- Top plate of a gantry saddle: hangs it on its guides and carries two vertical screw drives.
- Datum: the ram's axis; x along the beam.
- Four guide blocks below, centres (±280, ±380), M12 on 75 x 75.
- Ram, 380 square, passes through; its guides, scale and chain, and the lugs of its balance cylinders at (±225, 72), need room to x = ±262 in places.
- Upright plates below, at x = ±262 to ±292, have a gap from y = -88 to 38.
- Screw drives at (±268, -25): housing 124, nut 75, six M8 on 102. Peak thrust 17 kN each; both must stand in one plane.
- Motors, 126 square, hang through at (±358, -197), each from two risers, 90 x 25, with four M8 on 70 x 163 round (±340, -197).
- A cable chain ends at (-100, 640); an encoder box, 120 x 100, sits at (-280, 646).
- A read head hangs below at (-100, 465), on two M8 40 apart along x. Cables and oil lines pass at (±335, 200), in grommets for holes of 60.
- Six a year; the grinder removes 0.5 at most.

One plate joins everything, so guides, screws and motors keep their places to each other. It is S235, 40 thick, 770 x 900, plasma-cut, with a tab 290 wide running out to y = 740 for chain, read head and encoder box.

The thrust lands in the gap between the upright plates, 126 wide. Beside the 80 mm hole for the nut, 105 mm of plate remains: 17,000 x 126 / 4 over 105 x 39.5² / 6, with the plate as ground, gives 20 MPa.

Welding warps the plate, so the drives get a lane of their own, from y = -300 to 45, ground 0.5 deep afterwards. Both housings and the motors' risers stand in it. The guide blocks lie outside and can be bedded in resin.

The ram's opening is 400 square with notches for guides, scale, cylinder lugs and chain. The motors drop into notches open to the sides, with 2 to 4 mm round their flanges. Screw holes are drilled after welding.

CAD program (CadQuery, mm):

```python
"""Top seat. The screw drives stand in a ground lane, which is set level when the guide blocks are bedded in resin. Its tab carries the cable chain's end, a read head and an encoder box."""

import math
import cadquery as cq

CHOCK, SEAT_STOCK = 6, 0.5
EDGE_BREAK = 0.3
STONED_R = 0.2
CORNER_R = 2
GUIDES = {55: (53, 44, 14, 100, 184, 80, 75, 12), 45: (45, 38, 12, 86, 153, 60, 60, 10)}
Y_RAIL_Y = 380
Y_BLOCK_X = 280
Z_RAIL_Y = 150
SERVOS = {"feed": (192, 320, 180, 215, 38, 80, 14), "Z": (126, 300, 110, 130, 24, 50, 9)}    # flange, length, pilot, circle, shaft, its length, hole
TAPE_SIDE = 21
Y_TAPE_Y = 465
Z_TAPE_Y = -105
READER_HOLES = 40
SADDLE_HALF = 450
SADDLE_NECK = 385
TOP_SEAT_T = 40
SADDLE_REAR = 290
DRIVE_LANE = (-300, 45)
RAM = 380
RAM_SEAT = RAM / 2 + CHOCK
CHEEK_X = RAM_SEAT + GUIDES[45][5] + CHOCK
SCREW_X = 268
SCREW_Y = -25
NUT_D = 75
THRUST_PCD = 102
BELT_PITCH = 8
BELT_L = 656
PULLEY_TEETH = (44, 22)
Z_MOTOR_X = 358
RISER = (90, 25, 45)
RISER_SPAN = 163
RISER_HOLES = 70
CYLINDER_Y = 72
PULLEY_D = [n * BELT_PITCH / math.pi for n in PULLEY_TEETH]
BELT_FREE = BELT_L - BELT_PITCH * sum(PULLEY_TEETH) / 2
BELT_CENTRES = (BELT_FREE + math.sqrt(BELT_FREE ** 2 - 2 * (PULLEY_D[0] - PULLEY_D[1]) ** 2)) / 4
Z_MOTOR_Y = SCREW_Y - math.sqrt(BELT_CENTRES ** 2 - (Z_MOTOR_X - SCREW_X) ** 2)
CHAINS = {"X": (170, 70, 250, 125), "Y": (150, 70, 200, 100), "Z": (86, 70, 150, 70)}
GROMMET_HOLES = (40, 60)
Y_CHAIN_Y = 640
Y_CHAIN_END = -100
TAB_X = (-350, -60)
TAB_REACH = 740
Z_CHAIN_X = 60
Z_FIXED_X = Z_CHAIN_X + CHAINS["Z"][2]
CASES = {"Base box": (380, 260, 120, 6), "Base manifold": (380, 140, 50, 6), "Ram box": (260, 160, 70, 6), "Ram manifold": (260, 160, 70, 6),
         "Encoder box": (120, 100, 50, 5), "Stop box": (80, 80, 60, 5)}
SADDLE_BOX_AT = (-280, 646)
CAP_SCREWS = {3: (5.5, 2.5, 0.5), 4: (7, 3, 0.7), 5: (8.5, 4, 0.8), 6: (10, 5, 1), 8: (13, 6, 1.25), 10: (16, 8, 1.5), 12: (18, 10, 1.75),
              14: (21, 12, 2), 16: (24, 14, 2), 20: (30, 17, 2.5), 24: (36, 19, 3)}
TAP_DRILL = {3: 2.5, 4: 3.3, 5: 4.2, 6: 5, 8: 6.8, 10: 8.5, 12: 10.2, 14: 12, 16: 14, 20: 17.5, 24: 21}
CLEAR = {3: 3.4, 4: 4.5, 5: 5.5, 6: 6.6, 8: 9, 10: 11, 12: 13.5, 14: 15.5, 16: 17.5, 20: 22}


def row(count, pitch, middle=0):
    return [middle + (k - (count - 1) / 2) * pitch for k in range(count)]


def corners(dx, dy, x=0, y=0):
    return [(x + i * dx / 2, y + j * dy / 2) for i in (-1, 1) for j in (-1, 1)]


def polar(r, degrees, x=0, y=0):
    return x + r * math.cos(math.radians(degrees)), y + r * math.sin(math.radians(degrees))


def circle(count, d, start=0, x=0, y=0):
    return [polar(d / 2, start + 360 * k / count, x, y) for k in range(count)]


def tapped(plate, size, points, depth):
    """Blind threads, with the tap drill running two pitches further."""
    return (
        plate.pushPoints(points).hole(TAP_DRILL[size], depth + 2 * CAP_SCREWS[size][2])
        .pushPoints(points).hole(size, depth)
    )


def case_bolts(name, x=0, y=0, across=False):
    """The four screws of a box, which lies along x or across it."""
    spans = [size - 20 for size in CASES[name][:2]]
    return corners(*(spans[::-1] if across else spans), x, y)


def chain_bolts(axis, end, way, y=0):
    """The two screws of a chain's end link, which runs back from its end."""
    return [(end + way * 25, y + s * (CHAINS[axis][0] / 2 - 18)) for s in (-1, 1)]


def block_bolts(size, places):
    return [p for x, y in places for p in corners(GUIDES[size][6], GUIDES[size][6], x, y)]


Y_BLOCKS = corners(2 * Y_BLOCK_X, 2 * Y_RAIL_Y)
RAM_WAY = RAM + 20
BAY_HOLE = (335, 200)


def mirrored(points):
    return [(s * x, y) for s in (-1, 1) for x, y in points]


def thrust_bolts():
    return circle(6, THRUST_PCD, 30, SCREW_X, SCREW_Y)


def riser_bolts():
    return corners(RISER_HOLES, RISER_SPAN, SADDLE_NECK - RISER[0] / 2, Z_MOTOR_Y)


def ram_way(notches):
    """The opening for the ram and its scale, with more notches (x out to, y from, y to) on both sides."""
    way = cq.Workplane("XY").rect(RAM_WAY, RAM_WAY).extrude(TOP_SEAT_T)
    for x, low, high in [SCALE_NOTCH] + notches:
        way = way.union(cq.Workplane("XY").center(0, (low + high) / 2).rect(2 * x, high - low).extrude(TOP_SEAT_T))
    return way.edges("|Z").fillet(3)


SCALE_NOTCH = (RAM_SEAT + 12, -Z_RAIL_Y, Z_TAPE_Y + TAPE_SIDE + 4)
CHAIN_NOTCH = (Z_FIXED_X + CHAINS["Z"][1] / 2 + 5, Z_RAIL_Y, SADDLE_REAR - 2)

motor_notches = (
    cq.Workplane("XY")
    .pushPoints(mirrored([(Z_MOTOR_X + 35, Z_MOTOR_Y)]))
    .rect(200, SERVOS["Z"][0] + 8)
    .extrude(TOP_SEAT_T)
    .edges("|Z").fillet(10)
)

plate = (
    cq.Workplane("XY")
    .polyline([
        (-SADDLE_NECK, -SADDLE_HALF), (SADDLE_NECK, -SADDLE_HALF), (SADDLE_NECK, SADDLE_HALF), (TAB_X[1], SADDLE_HALF),
        (TAB_X[1], TAB_REACH), (TAB_X[0], TAB_REACH), (TAB_X[0], SADDLE_HALF), (-SADDLE_NECK, SADDLE_HALF),
    ])
    .close()
    .extrude(TOP_SEAT_T)
    .edges("|Z")
    .filter(lambda e: abs(e.Center().y - SADDLE_HALF) < 1 and abs(e.Center().x) < SADDLE_NECK - 1)
    .fillet(10)
    .cut(motor_notches)
    .edges("|Z")
    .filter(lambda e: abs(e.Center().x) > SADDLE_NECK - 1 or e.Center().y > TAB_REACH - 1)
    .fillet(CORNER_R)
    .cut(ram_way([(CHEEK_X + 2, -RAM_WAY / 2, -102), (CHEEK_X + 2, CYLINDER_Y - 32, RAM_WAY / 2), CHAIN_NOTCH]))
)
plate = (
    plate.faces(">Z").workplane(origin=(0, 0, TOP_SEAT_T))
    .pushPoints(mirrored([(SCREW_X, SCREW_Y)])).hole(NUT_D + 5)
    .pushPoints(mirrored([BAY_HOLE])).hole(GROMMET_HOLES[1])
    .faces("|Z").edges().chamfer(EDGE_BREAK)
)

lane = (
    cq.Workplane("XY", origin=(0, sum(DRIVE_LANE) / 2, TOP_SEAT_T - SEAT_STOCK))
    .box(2 * SADDLE_NECK, DRIVE_LANE[1] - DRIVE_LANE[0], SEAT_STOCK, centered=(True, True, False))
)
plate = (
    plate.cut(lane)
    .faces("|Z").faces(">Z[-2]").edges()
    .filter(lambda e: DRIVE_LANE[0] + 1 < e.Center().y < DRIVE_LANE[1] - 1)
    .fillet(STONED_R)
)

plate = (
    plate.faces(">Z").workplane(origin=(0, 0, TOP_SEAT_T))
    .pushPoints(block_bolts(55, Y_BLOCKS)).hole(CLEAR[12])
    .pushPoints(mirrored(thrust_bolts() + riser_bolts())).hole(8)
    .pushPoints([(x, Y_TAPE_Y) for x in row(2, READER_HOLES, Y_CHAIN_END)]).hole(CLEAR[8])
    .pushPoints(chain_bolts("Y", Y_CHAIN_END, -1, Y_CHAIN_Y)).hole(CLEAR[6])
)
plate = tapped(plate, 5, case_bolts("Encoder box", *SADDLE_BOX_AT), 12)

result = plate
```
